A small grain-raking robot has a welded frame, and this member closes its front end. It ties two fore-and-aft rails together and holds the front of both drive plates and of a removable cover. Twenty are needed a year.

Measure across from the centre line and up from the rails' underside.

- The rails are mild steel, 20 mm square with a 1 mm wall. Their inner flanks stand at ±145 mm.
- A drive plate lies on top at 20 mm height on each side, held by an M6 screw at ±128 mm on the member's centre line.
- The cover lies against the front face, held by M5 screws at ±60 mm, 10 mm up.
- All screws go in from outside, and are undone for service.
- Each M6 point may see 230 N rearward from a drive chain.
- Dry, dusty outdoor use.

The member must meet two steel rails flush at top and bottom and weld to them, so I use the same 20 × 20 × 1 mild steel tube, sawn square to 290 mm.

The load is light. A pull of 230 N acts 17 mm from the rail, which makes at most 3.9 N m. On the 330 mm³ section modulus left at the front holes that is 12 MPa, so a thicker wall would only add weight.

A 1 mm wall is too thin to tap, and there is no way in from behind. The screws therefore go into blind rivet nuts: 9 mm holes in the top wall at ±128 mm for M6, and 7 mm holes in the front wall at ±60 mm for M5. Each hole goes through one wall only. They are drilled in a jig before welding, and the nuts are set after coating, which keeps paint out of their threads.

The model, in build123d:

```python
"""Front member. X runs across and +Y forward; the origin is at mid-length on the tube's axis, 10 mm above the rails' underside."""

from build123d import *

SIDES = (1, -1)  # right, left
UP = Vector(0, 0, 1)
FORE = Vector(0, 1, 0)
RIGHT = Vector(1, 0, 0)
CLEAR = {3: 3.4, 4: 4.5, 5: 5.5, 6: 6.6, 8: 9}
SLEEVE_D, SLEEVE_PLAY = 12, 0.1  # crush sleeve's outside and play, for other tubes of the frame; this member has none
RIVET_NUT = {5: (7, 12), 6: (9, 14)}  # body, length
TUBE, TUBE_WALL, TUBE_R = 20, 1, 2
INNER_RAIL_X = 155
NOSE_BOLT_X = 60
PLATE_BOLT_X = 128
FRONT_MEMBER = (TUBE / 2 - INNER_RAIL_X, INNER_RAIL_X - TUBE / 2, [], [nut for s in SIDES for nut in ((s * NOSE_BOLT_X, FORE, 5), (s * PLATE_BOLT_X, UP, 6))])


def holes(points, d, plane=Plane.XY):
    """Circles on a plane, to be extruded as holes."""
    with BuildSketch(plane) as pattern:
        with Locations(*points):
            Circle(d / 2)
    return pattern.sketch


def frame_tube(start, end, sleeves, rivet_nuts):
    with BuildPart() as tube:
        with BuildSketch(Plane.YZ.offset(start)):
            RectangleRounded(TUBE, TUBE, TUBE_R)
            RectangleRounded(TUBE - 2 * TUBE_WALL, TUBE - 2 * TUBE_WALL, TUBE_R - TUBE_WALL, mode=Mode.SUBTRACT)
        extrude(amount=end - start)
        for x in sleeves:
            extrude(holes([(x, 0)], SLEEVE_D + SLEEVE_PLAY), TUBE, mode=Mode.SUBTRACT)
            extrude(holes([(x, 0)], CLEAR[8]), -TUBE, mode=Mode.SUBTRACT)
        for x, wall, d in rivet_nuts:
            extrude(holes([(x, 0)], RIVET_NUT[d][0], Plane((0, 0, 0), RIGHT, wall)), TUBE, mode=Mode.SUBTRACT)
    return tube.part


result = frame_tube(*FRONT_MEMBER)
```
